- The link between shoulder (J2) and elbow (J3) of a 10 kg robot. The axes are parallel and 640 mm apart.
- Datum: the robot's mid-plane. The arm hangs on one side of it, on the turning cases of two reducers.
- J2 case: flange face at 125 mm, body 134 across, sixteen M6 on 147. Peak 1,029 N m.
- J3 case: flange face at 105 mm, body 112 across, sixteen M5 on 123. Peak 612 N m.
- The folding elbow sweeps out to 100 mm from the mid-plane, and the screw head on its stop buffer to 103 mm.
- J2 stop: carry a bought sleeve, 40 × 60 × 22 long, 112 mm from J2 and 29° rearward of the line to J3. Fixed lugs reach out to 122 mm.
- J3 stop: the elbow's 44 mm buffer circles J3 at 93 mm radius, 76 to 98 from the mid-plane. Stop it just outside 292° of travel; the dead sector is centred 25° rearward of the line back to J2.
- Cables are tied to the rear edge, 220 and 505 mm from J2.
- 1,500 a year, painted, in a factory hall.

Weight here loads the shoulder, and a one-sided arm is twisted as well as bent, so I want a closed hollow section. A cored sand casting in A356 gives that in one piece. A die casting could not form the closed cavity.

At its waist the beam is 103 mm deep and 94 wide with 11 mm walls. A square-cornered box of that size sees about 10 MPa at 1,029 N m, so stiffness and casting set the wall, not strength. Three 42 mm openings in the inner face hold the core and let the sand out. They lie near the middle of the beam's depth, where bending hardly loads the wall, and are bored to 47 mm for plugs.

Both reducer faces and pilots are milled from the same side, which keeps the axes parallel. The J2 stop is a cast peg, milled round to 40 mm. The J3 stop is a 39° lug, and with the buffer's own width it closes the dead sector. Two pads on the rear edge take the cable brackets.

CAD program (CadQuery, mm):

```python
"""Lower arm."""

import math

import cadquery as cq

PITCH = {5: 0.8, 6: 1, 8: 1.25}  # ISO 261 coarse
DRAFT, LEAD_IN, BUFFER_LONG = 1.5, 0.5, 22


def tan(angle):
    return math.tan(math.radians(angle))


def polar(radius, angle, at=(0, 0)):
    return at[0] + radius * math.cos(math.radians(angle)), at[1] + radius * math.sin(math.radians(angle))


def box_points(x0, x1, y0, y1):
    return [(x0, y0), (x1, y0), (x1, y1), (x0, y1)]


LOWER_ARM = 640
# diameter, body, flange, length, screw circle, screw
J2_REDUCER = (159, 134, 33, 62, 147, 6)  # cycloidal reducer 159 x 62, 119:1
J3_REDUCER = (133, 112, 44, 58, 123, 5)  # cycloidal reducer 133 x 58, 108:1
CASE_SCREWS = 16
BUFFER_RADIUS = 112
BUFFER_ANGLE = 29
BRACKET_SCREWS = ((-15, 0), (15, 0))
ARM_PARTING, ARM_WALL, ARM_J2_FACE, ARM_J3_FACE, ARM_INNER = 150, 11, 125, 105, 110
ARM_ROWS = [
    (-30, -58, 60, 132, 192), (10, -66, 72, 130, 203), (80, -40, 88, 128, 207), (146, -14, 99, 122, 205), (220, 0, 104, 113, 202), (300, 5, 108, 108, 202), (385, 1, 109, 108, 202),
    (463, -12, 104, 108, 202), (513, -27, 96, 108, 201), (560, -45, 82, 108, 199), (600, -52, 66, 108, 184), (636, -48, 48, 110, 150)]
ARM_J2_HUB = [(0, 122), (81.5, 122), (82.3, ARM_PARTING), (79.5, 176, 40), (48, 204, 50), (0, 206)]
ARM_J3_HUB = [(0, 102), (68.5, 102), (68.5, 128, 20), (50, 153, 40), (31, 167, 5), (22, 167, 2), (19, 162, 2), (0, 162)]
CORE_HOLES, CORE_PLUG = ((310, 56), (420, 52), (505, 36)), 47
ARM_PADS = ((220, 112, ARM_PARTING), (505, 108, ARM_PARTING))
BUFFER_AT = polar(BUFFER_RADIUS, BUFFER_ANGLE)
PEG_END = ARM_J2_FACE - BUFFER_LONG
J2_BUFFER = 40
J3_LUG = [polar(radius, angle, (LOWER_ARM, 0)) for radius, angle in ((80, 136), (110, 136), (110, 175), (80, 175))]  # the elbow's buffer meets it beyond each end of the range
ARM_J2_PLUG, ARM_J3_PLUG, ARM_EARTH = (-24, 72.5, 154), (652, 60.5, 128), (264, 109, ARM_PARTING)


def below(x, y, z):
    """A workplane that looks down."""
    return cq.Workplane(cq.Plane((x, y, z), (1, 0, 0), (0, 0, -1)))


def side(x, y, z):
    """A workplane that looks along +Y, with its own y upward."""
    return cq.Workplane(cq.Plane((x, y, z), (-1, 0, 0), (0, 1, 0)))


def hub(plane, points):
    """A body of revolution about the plane's y, from points (radius, height, corner radius)."""
    profile = cq.Sketch().polygon([p[:2] for p in (*points, points[0])])
    for p in points:
        if len(p) > 2:
            profile = profile.reset().vertices(cq.selectors.NearestToPointSelector((p[0], p[1], 0))).fillet(p[2])
    return plane.placeSketch(profile.reset()).revolve(360, (0, 0, 0), (0, 1, 0))


def slab(z, height, points, corner, taper):
    """An outline drawn downward from z, with its draft."""
    points = [(x, -y) for x, y in reversed(points)]
    sketch = cq.Sketch().polygon([*points, points[0]]).vertices().fillet(corner).reset()
    return below(0, 0, z).placeSketch(sketch).extrude(height, taper=taper)


def pad(plane, width, height, corner, rise, taper=0):
    sketch = cq.Sketch().rect(width, height).vertices().fillet(corner).reset()
    return plane.placeSketch(sketch).extrude(rise, taper=taper)


def spun(spots, points):
    """A tool of revolution at each spot of a workplane, from points (radius, height)."""
    tool = cq.Workplane("XZ").polyline(points).close().revolve(360, (0, 0, 0), (0, 1, 0)).val()
    return spots.eachpoint(lambda loc: tool.moved(loc), True)


def drilled(spots, d, depth):
    return spun(spots, [(0, 0), (d / 2, 0), (d / 2, -depth), (0, -depth - d / 2 / tan(70))])


def tapped(spots, screw, depth):
    """The thread, and the drill under it that goes three pitches deeper."""
    d, deep = screw - PITCH[screw], depth + 3 * PITCH[screw]
    return spun(spots, [(0, 0), (screw / 2, 0), (screw / 2, -depth), (d / 2, -depth), (d / 2, -deep), (0, -deep - d / 2 / tan(70))])


def section(x, y0, y1, z0, z1):
    """The outline across X at x: y0 to y1 wide at the parting, z0 to z1 high. Power 2 is an ellipse, 6 nearly square. Both halves lean in from the parting by the draft."""
    y, half, edges = (y0 + y1) / 2, (y1 - y0) / 2, []
    for high, power in ((z1 - ARM_PARTING, 3), (z0 - ARM_PARTING, 6)):
        lean = min(tan(DRAFT) * abs(high), 0.6 * half)
        turns = [k * math.pi / 400 for k in range(401)]
        rise = [abs(math.sin(t)) ** (2 / power) if 0 < k < 400 else 0 for k, t in enumerate(turns)]
        fine = [
            cq.Vector(x, y + (half - lean * r) * math.copysign(abs(math.cos(t)) ** (2 / power), math.cos(t)), ARM_PARTING + high * r)
            for t, r in zip(turns, rise)]
        run = [0]
        for a, b in zip(fine, fine[1:]):
            run.append(run[-1] + (b - a).Length)
        points = [fine[0]]
        for k in range(1, 12):
            s = run[-1] * k / 12
            i = sum(r <= s for r in run) - 1
            points.append(fine[i] + (fine[i + 1] - fine[i]) * ((s - run[i]) / (run[i + 1] - run[i])))
        points.append(fine[-1])
        ways = [cq.Vector(0, -lean, way * high).normalized() * (run[-1] / 12) for way in (1, -1)]
        edges.append(cq.Edge.makeSpline(points, tangents=ways, parameters=list(range(13)), scale=False))
    return cq.Wire.assembleEdges(edges)


def even(rows):
    """Rows at even steps, on curves that pass through the given ones and never overshoot them: a loft through uneven sections bulges."""
    steps = [math.hypot(b[0] - a[0], max(abs(v - u) for u, v in zip(a[1:], b[1:]))) for a, b in zip(rows, rows[1:])]
    rates = [[(v - u) / h for u, v in zip(a, b)] for a, b, h in zip(rows, rows[1:], steps)]
    slopes = [rates[0], *([2 * p * q / (p + q) if p * q > 0 else 0 for p, q in zip(a, b)] for a, b in zip(rates, rates[1:])), rates[-1]]
    out, count = [], 20
    for i in range(count):
        s, k = i * sum(steps) / (count - 1), 0
        while k < len(steps) - 1 and s > steps[k]:
            s, k = s - steps[k], k + 1
        t, h = s / steps[k], steps[k]
        out.append([
            (1 + 2 * t) * (1 - t) ** 2 * a + t * (1 - t) ** 2 * h * p + t * t * (3 - 2 * t) * b + t * t * (t - 1) * h * q
            for a, b, p, q in zip(rows[k], rows[k + 1], slopes[k], slopes[k + 1])])
    return out


def body(rows, wall=0):
    """A smooth solid along X through rows (x, y0, y1, z0, z1); with wall, the room inside it."""
    rows = [(x, y0 + wall, y1 - wall, z0 + wall, z1 - wall) for x, y0, y1, z0, z1 in rows]
    return cq.Workplane(obj=cq.Solid.makeLoft([section(*row) for row in even(rows)]))


# the casting
arm = (
    body(ARM_ROWS)
    .union(hub(cq.Workplane("XZ"), ARM_J2_HUB))
    .union(hub(side(LOWER_ARM, 0, 0), ARM_J3_HUB))
    .union(below(*BUFFER_AT, ARM_PARTING).circle((J2_BUFFER + 9) / 2).extrude(ARM_PARTING - PEG_END + 2, taper=2 * DRAFT))
    .union(slab(130, 52, J3_LUG, 4, DRAFT))
    .union(side(*ARM_EARTH).workplane(offset=-14).circle(12).extrude(16, taper=8))
    .union(slab(127, 127 - ARM_INNER, box_points(165, 235, 28, 72), 6, 8))  # pad for the type plate
)
for at in ARM_PADS:
    arm = arm.union(pad(side(*at).workplane(offset=-22), 58, 26, 8, 24, 8))
arm = arm.cut(slab(210, 26, [(-9, 21), (-49, 82), (-115, 40), (-86, -54)], 7, 8))

# the room inside, with its core holes
room = body(ARM_ROWS[2:-2], ARM_WALL).union(cq.Workplane(origin=(0, 0, 100)).pushPoints(CORE_HOLES).circle(21).extrude(30))
arm = arm.cut(room)

# stop peg, which carries a buffer
arm = (
    arm.cut(below(*BUFFER_AT, PEG_END).circle((J2_BUFFER + 10) / 2).extrude(3))
    .cut(spun(below(*BUFFER_AT, ARM_J2_FACE), [
        (J2_BUFFER / 2, 0), ((J2_BUFFER + 25) / 2, 0), ((J2_BUFFER + 25) / 2, BUFFER_LONG),
        (J2_BUFFER / 2 - LEAD_IN, BUFFER_LONG), (J2_BUFFER / 2, BUFFER_LONG - LEAD_IN)]))
    .cut(tapped(below(*BUFFER_AT, PEG_END), 6, 12))
)

# reducer faces, pilots and case screws
for face, x, (d, case, flange, length, screw_circle, screw) in ((ARM_J2_FACE, 0, J2_REDUCER), (ARM_J3_FACE, LOWER_ARM, J3_REDUCER)):
    depth = length - flange + 2
    arm = (
        arm.cut(below(x, 0, face).circle((d + 9) / 2).extrude(3))
        .cut(spun(below(x, 0, face), [(0, -depth), (case / 2, -depth), (case / 2, -LEAD_IN), (case / 2 + LEAD_IN, 0), (0, 0)]))
        .cut(tapped(below(x, 0, face).polarArray(screw_circle / 2, 0, 360, CASE_SCREWS), screw, 14))
    )

# core plug seats and J3 grease way
arm = (
    arm.cut(cq.Workplane(origin=(0, 0, ARM_INNER - 4)).pushPoints(CORE_HOLES).circle(CORE_PLUG / 2).extrude(14))
    .cut(drilled(below(ARM_J3_PLUG[0], 48, 120), 5.5, 9))
)

# bracket seats
for at in ARM_PADS:
    arm = arm.cut(pad(side(*at), 64, 30, 11, 3)).cut(tapped(side(*at).pushPoints(BRACKET_SCREWS), 6, 12))

# earth point and grease outlets: spot face and thread
for at, spot, rise, screw, depth in ((ARM_EARTH, 26, 4, 6, 13), (ARM_J2_PLUG, 16.6, 9, 8, 14), (ARM_J3_PLUG, 12.6, 9, 6, 14)):
    arm = arm.cut(side(*at).circle(spot / 2).extrude(rise)).cut(tapped(side(*at), screw, depth))

# zero marks: each axis has two, which line up at its zero; the encoders are mastered by them
for at in ((0, 82, 131), (LOWER_ARM, 69, 111)):
    arm = arm.cut(drilled(side(*at), 4, 1.5))

result = arm
```
